Under a 4 kg game controller goes a layer that keeps it from sliding on a table when its lever is shoved with 15 N, and that is comfortable on the lap. It covers a flat coated steel plate, 423 x 216 mm with 3 mm corners, from which seven screw heads stand out, 7.6 mm across and 2.2 mm high, at (±170, ±96), (-20, ±96) and (57.5, 14.25) mm from the centre, seen from above. The yearly need is 3,000.

To hold against 15 N under 39 N of weight, the surface needs a friction coefficient of 0.38. Closed-cell rubber foam is the candidate, and a pull test on a table has to confirm it. Its closed cells don't soak up a spill.

The foam is 3 mm thick, so the screw heads stay about 0.8 mm clear of the table under the controller's own weight. The weight spreads over some 87,000 mm², less than 0.001 MPa, and hardly compresses it.

The holes are 11 mm, which leaves 1.7 mm round each head for a pad stuck on by hand. The outline, 417 x 210 mm, stops 3 mm short of the plate's edge, so the edge isn't rubbed loose.

Self-adhesive sheet is cut with a steel-rule die, holes and outline in one stroke.

The model, in FreeCAD:

```python
"""Pad."""

import FreeCAD as App
import Part
from FreeCAD import Vector

WIDTH, DEPTH = 425, 218
COVER_R = 3
PAD_T, PAD_INSET, PAD_HOLE = 3, 4, 11
FLANGE_SCREWS = [(x, y) for y in (-96, 96) for x in (-170, -20, 170)]  # along the plate's long edges
UPPER_ROW = [(9.5, 21.5), (42, 31), (75.5, 31.5), (109.5, 26.5)]
BLACK_BUTTONS = UPPER_ROW + [(x - 2.5, y - 34) for x, y in UPPER_ROW]
POST_XY = tuple((a + b) / 2 for a, b in zip(BLACK_BUTTONS[1], BLACK_BUTTONS[6]))  # amid the four middle buttons
BOTTOM_SCREWS = FLANGE_SCREWS + [POST_XY]

length, width = WIDTH - 2 * PAD_INSET, DEPTH - 2 * PAD_INSET
pad = Part.makeBox(length, width, PAD_T, Vector(-length / 2, -width / 2, 0))
upright = [e for e in pad.Edges if e.BoundBox.ZLength > PAD_T / 2]
pad = pad.makeFillet(COVER_R, upright)

holes = [Part.makeCylinder(PAD_HOLE / 2, PAD_T + 2, Vector(x, y, -1)) for x, y in BOTTOM_SCREWS]
pad = pad.cut(holes)

result = pad
Part.show(result)
```
